- Parts the vacuum from the exhaust at the rear end of an ejector.
- Datum: the ejector's axis.
- One side: the end face of an aluminium housing, 75 × 24.5, R7.5, round a felt-filled room of 68 × 17.5 with round ends. The felt is loose and must stay in.
- Other side: a flat cover with two exhaust slots, each 31 × 14, centred at x = ±18. The seal stays on this cover when it is taken off.
- Round the housing and the seal: the ejector's room, 76 × 25.5, R8, on the same axis. The seal slips into it with the cover.
- The gap between the housing's end face and the cover is 2 mm and varies by some tenths with the length of the parts.
- Pressure: 75 kPa across the seal. Air, oil mist and dust pass through it.
- Quantity: 120 a year.

The gap varies, so a solid rubber gasket would either leak or push the cover off. I use closed-cell nitrile (NBR) sponge, 3 mm thick; EPDM would swell in the oil mist. In a 2 mm gap it is squeezed by a third, and a few tenths either way still leave it tight.

The outline matches the housing's end face. One opening, 67 × 14 mm with round ends, frames both exhaust slots, so no narrow strip of sponge hangs in the air stream between them.

The opening is lower than the felt's room by 1.75 mm above and below. This inner rim holds the felt in without another part.

It is knife-cut from sheet and stuck to the cover. I don't use a laser, as nitrile sponge often holds PVC, which gives off hydrogen chloride when it burns.

CAD program (CadQuery, mm):

```python
"""Rear seal. Stuck on the exhaust cover, round its openings; its inner rim keeps the silencer pads in."""

import cadquery as cq

VOID_W, VOID_H, VOID_R = 76, 25.5, 8  # the ejector's room
EXHAUST_X, EXHAUST_W, EXHAUST_H = 18, 31, 14
HOUSING_PLAY = 0.5  # the ejector slides in and out freely: both its housings seal on their end faces
REAR_SEAL_T = 3
EJECTOR_W, EJECTOR_H, EJECTOR_R = VOID_W - 2 * HOUSING_PLAY, VOID_H - 2 * HOUSING_PLAY, VOID_R - HOUSING_PLAY
REAR_SEAL_OPENING = 2 * EXHAUST_X + EXHAUST_W

seal = (
    cq.Workplane("XY")
    .rect(EJECTOR_W, EJECTOR_H)
    .extrude(REAR_SEAL_T)
    .edges("|Z")
    .fillet(EJECTOR_R)
    .cut(cq.Workplane("XY").slot2D(REAR_SEAL_OPENING, EXHAUST_H).extrude(REAR_SEAL_T))
)

result = seal
```
